A vertical spindle is clamped up by one M10 locknut at its lower end. Between the belt pulley and the lower ball bearing something has to pass the clamp load on; please design it.

From the pulley's top face as zero, the bearing's inner ring begins at 6 mm. That ring is 12 mm in bore and about 17 mm outside, and the outer ring, which stands still, begins just beyond it. The spindle is 12 mm in diameter down to 1 mm above the pulley, and 10 mm below that. A fixed housing lip with a 24 mm opening surrounds the upper 2 mm. Take 3 kN of clamp load. The part turns with the spindle at up to 5 rev/min, indoors and dry. Quantity: 200 a year.

The load path sets the shape: a plain ring, 6 mm long, that stands on the pulley and touches only the inner ring of the bearing. An outside diameter of 16 mm stays inside the 17 mm shoulder, so it can't rub on the fixed outer ring, and it clears the housing lip by 4 mm all round.

The bore is 12.2 mm. It slides freely over the 12 mm spindle and leaves the pulley and bearing faces to align it. The section is π/4 x (16² - 12.2²) = 84 mm², so 3 kN gives 36 MPa, which is low for stainless steel.

I turn it from 303 bar, which cuts cleanly and needs no coating that could change the length. It is drilled and parted off, then tumbled and passivated.

CAD program (FreeCAD, mm):

```python
"""Pulley spacer."""

import FreeCAD as App
import Part
from FreeCAD import Vector

SKIRT = 8
BASE_T = 2
FLOOR = SKIRT + BASE_T
PLATE_T = 8
ARM_Z = FLOOR + PLATE_T
PILLAR_H = 44
TABLE_Z = ARM_Z + PILLAR_H
HOUSING_LIP = 2
BEARING = (12, 28, 8)
SLEEVE_D = 16
LOW_BEARING_Z = TABLE_Z + HOUSING_LIP
PULLEY_Z = 42
PULLEY_H = 16

height = LOW_BEARING_Z - PULLEY_Z - PULLEY_H
sleeve = Part.makeCylinder(SLEEVE_D / 2, height)
bore = Part.makeCylinder(BEARING[0] / 2 + 0.1, height + 2, Vector(0, 0, -1))

result = sleeve.cut(bore)
Part.show(result)
```
